This upright wall stands across a weeding robot's frame, inside the rear cabinet, and carries the control electronics. 40 a year, indoors behind a filtered fan.

Datum: middle of the frame rail's top; x across, z up, y toward the cabinet, with y = 0 at the wall's inner face.
- M5 screws, at (x, z): (±345, 72 and 268), (±65 and ±195, 37 and 153), (0, 212 and 328), (-248 and -72, 189 and 335), (80, 232 and 348). The units weigh 6.3 kg and are fitted from the front only.
- M3 posts of a circuit board: (135 and 245, 250 and 330).
- A motor cable of 8 comes through near (0, 167).
- Cabinet side walls lie at x = ±448; their M5 screws enter at y = 83, z = 40 and 180.
- Nuts on those walls, at y = 60 and z = 245 and 363, need room.
- Cable ducts rest on top at z = 372.
- A cross plate at x = 40 brings in 1.5 kN sideways.

Twenty unit screws, a side load and two cabinet walls all meet here, so one folded sheet does the work of a panel and two brackets. It is 3 mm S235, laser cut and folded to a U, 896 wide and 372 high, and it welds to the frame.

The flanges are 100 deep, which carries them past the cabinet screws at y = 83. Above z = 210 they are cut back to 40, clear of the nuts at y = 60.

The back can't be reached once the wall is welded in, so the M5 holes take rivet nuts. They are countersunk so that the nuts lie flush and the units sit flat. The board's posts are light, and M3 gets six pitches of thread in the 3 mm sheet itself. A rounded window of 64 × 50 at (0, 165) passes the motor cable with its plug.

The part in OpenSCAD (millimetres):

```openscad
// Control back plate.

$fn = 96;
eps = 0.01;

WHEELBASE = 1500;
BOX_HALF = 85;
BOX_H = 372;
WEB_T = 3;
WEB_FLANGE = 100;
FRAME_X = 448;
FRAME_TOP = 1000;
CABINET_SCREWS = [for (z = [1040, 1180]) [WHEELBASE / 2 + 168, z]];
RIVET_HOLE = 7;
VENT_Z = 1210;

// Bought units: width, height, depth
DRIVER = [100, 180, 70];
TRACK_DRIVER = [64, 100, 44];
SCANNER = [90, 100, 70];
COMPUTER = [200, 130, 100];
SAFETY = [68, 100, 120];

BOARD_AT = [190, 1290];
BOARD_HOLES = [for (x = [-55, 55], y = [-40, 40]) [x, y]];
BOARD_HOLE_D = 3;
DRIVERS_AT = [[-345, 1170], [345, 1170]];
TRACK_DRIVER_AT = [0, 1270];
SCANNERS_AT = [for (x = [-195, -65, 65, 195]) [x, 1095]];
COMPUTER_AT = [-160, 1262];
SAFETY_AT = [80, 1290];
PLATE_UNITS = [
    [DRIVER, DRIVERS_AT],
    [TRACK_DRIVER, [TRACK_DRIVER_AT]],
    [COMPUTER, [COMPUTER_AT]],
    [SCANNER, SCANNERS_AT],
    [SAFETY, [SAFETY_AT]]
];
PLATE_Y = WHEELBASE / 2 + BOX_HALF + WEB_T;

PLATE_WINDOW_AT = [0, 1165];
PLATE_WINDOW = [64, 50];
WINDOW_R = 14;

function both(size) = [-size / 2, size / 2];

// Where the screws of a bought unit stand.
function ears(size) =
    size[0] >= 200
        ? [for (x = both(size[0] - 24), y = both(size[1] + 16)) [x, y]]
        : [for (y = both(size[1] + 16)) [0, y]];

function unit_screws(units) =
    [for (unit = units, spot = unit[1], ear = ears(unit[0])) spot + ear];

// Countersunk, so that the rivet nuts lie flush. Goes down from z = 0.
module rivet_hole(depth, d = RIVET_HOLE) {
    r = d / 2;
    rotate_extrude()
        polygon([
            [0, eps], [r + 0.5 + eps, eps], [r, -0.5],
            [r, -depth - eps], [0, -depth - eps]
        ]);
}

module pane(size, radius) {
    offset(r = radius)
        square([size[0] - 2 * radius, size[1] - 2 * radius], center = true);
}

// A trough from y = low to y = high, with its two lower corners rounded.
module trough(half, low, high, r) {
    hull() {
        for (s = [-1, 1])
            translate([s * (half - r), low + r])
                circle(r);
        translate([-half, high - 1])
            square([2 * half, 1]);
    }
}

// The section of a folded sheet: r is the inside radius of its bends.
module folded(t, r) {
    difference() {
        trough(FRAME_X, 0, WEB_FLANGE, r + t);
        trough(FRAME_X - t, t, WEB_FLANGE + eps, r);
    }
}

// One wall of a guide box, flanged at both ends for the cabinet's screws. Its outer face is y = 0.
module web() {
    difference() {
        linear_extrude(BOX_H)
            folded(WEB_T, WEB_T);

        // room for the vent boxes' nuts
        translate([-FRAME_X - 1, 40, VENT_Z - FRAME_TOP])
            cube([2 * FRAME_X + 2, WEB_FLANGE - 40 + 1, BOX_H - (VENT_Z - FRAME_TOP) + 1]);

        // window
        translate([PLATE_WINDOW_AT[0], WEB_T + eps, PLATE_WINDOW_AT[1] - FRAME_TOP])
            rotate([90, 0, 0])
                linear_extrude(WEB_T + 2 * eps)
                    pane(PLATE_WINDOW, WINDOW_R);

        // rivet nuts of the units
        for (p = unit_screws(PLATE_UNITS))
            translate([p[0], WEB_T, p[1] - FRAME_TOP])
                rotate([-90, 0, 0])
                    rivet_hole(WEB_T);

        // screws of the board
        for (h = BOARD_HOLES)
            translate([BOARD_AT[0] + h[0], -eps, BOARD_AT[1] + h[1] - FRAME_TOP])
                rotate([-90, 0, 0])
                    cylinder(d = BOARD_HOLE_D, h = WEB_T + 2 * eps);

        // rivet nuts for the cabinet's screws
        for (s = [-1, 1], p = CABINET_SCREWS)
            translate([s * FRAME_X, p[0] - PLATE_Y + WEB_T, p[1] - FRAME_TOP])
                rotate([0, s * 90, 0])
                    rivet_hole(WEB_T);
    }
}

web();
```
